Four of these hold a removable vacuum lifter on its dock, and a kit has eight, so 8,000 a year are needed. Each slides in a plastic block, whose face toward the lifter is the datum at its foot and stands 1 mm off the lifter's rim; it leans back 0.5 mm by the height of the pin. The axis is 30 mm above the dock. The rim's top is at 28 mm when the seal is free; a hand presses it down, and each pin must then hold it at 26 mm against about 20 N. The bore narrows from 8.5 to 8.1 mm over 39 mm, then a 5.2 mm hole runs on to the block's outer end, which is at 41.5 mm at that height. A spring of 7.5 mm outside and 6.3 mm inside, 21 mm long when fitted, pushes from the bore's end. The pin is pulled back 12 mm by a split ring of flattened wire, 1.6 mm wide and 2.6 mm thick over both turns, and a 3 mm blade centred at 15 mm must rise 0.8 mm into it from below to hold it clear of the lifter. Rain and slurry get in.

The nose must slide over a rim that may still stand a little high, so it is a cone, from 4.4 to 8 mm over 3.5 mm. It reaches 11 mm past the datum, and the full 8 mm diameter then holds the rim at 26 mm.

Behind an 18 mm long guide, the pin steps to 6 mm to centre the spring. That step ends at 27 mm, so after 12 mm of pull it meets the narrow hole and stops the travel before the spring is crushed. The 5 mm tail passes through and carries a clip groove, which limits the outward stroke, and a 3.2 mm eye for both turns of the ring.

The blade's groove is 0.8 mm deep and 3.9 mm wide, and the pin is caught with its nose 0.3 mm behind the datum: 0.2 mm out of the leaning face, but 1.3 mm clear of the rim.

At 8,000 a year it is turned from 8 mm bar on a sliding-head lathe, which cuts the square shoulders and both grooves and drills the eye. Cold heading would have to take 61% off the section of 304, from 8 to 5 mm. 304 resists the wet.

The part in build123d (millimetres):

```python
"""Lock pin. Along Z, with z = 0 at the block's face. Its cone starts 0.2 below the rim's top on a lifter that stands on its free foam, so the lifter is pressed down first; its groove stays inside the bore."""

from build123d import *

PIN_D = 8
PIN_REACH = 11
PIN_TIP_D = 4.4
PIN_NOSE = 3.5
PIN_TRAVEL = 12  # the pin is pulled past the place where its catch rises, and is then held with its nose flush
PIN_SHOULDER, PIN_STEP_D, PIN_TAIL_D, PIN_END, PIN_CLIP, PIN_EYE = 18, 6, 5, 51, 41.6, 47.5
BORE_END = 39
CATCH_X = 15
CATCH_T = 3
CATCH_RISE = 0.8
CLIP_T = 0.7
ON = (Align.CENTER, Align.CENTER, Align.MIN)


def turned(*points):
    """A solid of revolution about Z, from (radius, z) corners."""
    with BuildPart() as body:
        with BuildSketch(Plane.XZ):
            Polygon(*points, align=None)
        revolve(axis=Axis.Z)
    return body.part


def sleeve(outer, inner, length):
    with BuildPart() as body:
        Cylinder(outer / 2, length, align=ON)
        Cylinder(inner / 2, length, align=ON, mode=Mode.SUBTRACT)
    return body.part


PIN_GROOVE = (CATCH_X - PIN_TRAVEL - CATCH_T / 2 - 0.2, CATCH_X - PIN_REACH + CATCH_T / 2 - 0.3)
PIN_STEP = BORE_END - PIN_TRAVEL
PIN_EYE_D = 3.2  # for both turns of the split ring


def pin_profile():
    nose, r, tail = -PIN_REACH, PIN_D / 2, PIN_TAIL_D / 2
    return [(0, nose), (PIN_TIP_D / 2, nose), (r, nose + PIN_NOSE), (r, PIN_SHOULDER), (PIN_STEP_D / 2, PIN_SHOULDER), (PIN_STEP_D / 2, PIN_STEP), (tail, PIN_STEP), (tail, PIN_END - 0.5), (tail - 0.5, PIN_END), (0, PIN_END)]


with BuildPart() as pin:
    add(turned(*pin_profile()))
    add(Pos(0, 0, PIN_GROOVE[0]) * sleeve(PIN_D + 1, PIN_D - 2 * CATCH_RISE, PIN_GROOVE[1] - PIN_GROOVE[0]), mode=Mode.SUBTRACT)  # for the catch
    add(Pos(0, 0, PIN_CLIP) * sleeve(PIN_D, 4, CLIP_T + 0.05), mode=Mode.SUBTRACT)  # DIN 6799
    with Locations((0, 0, PIN_EYE)):
        Cylinder(PIN_EYE_D / 2, PIN_D, rotation=(90, 0, 0), mode=Mode.SUBTRACT)

result = pin.part
```
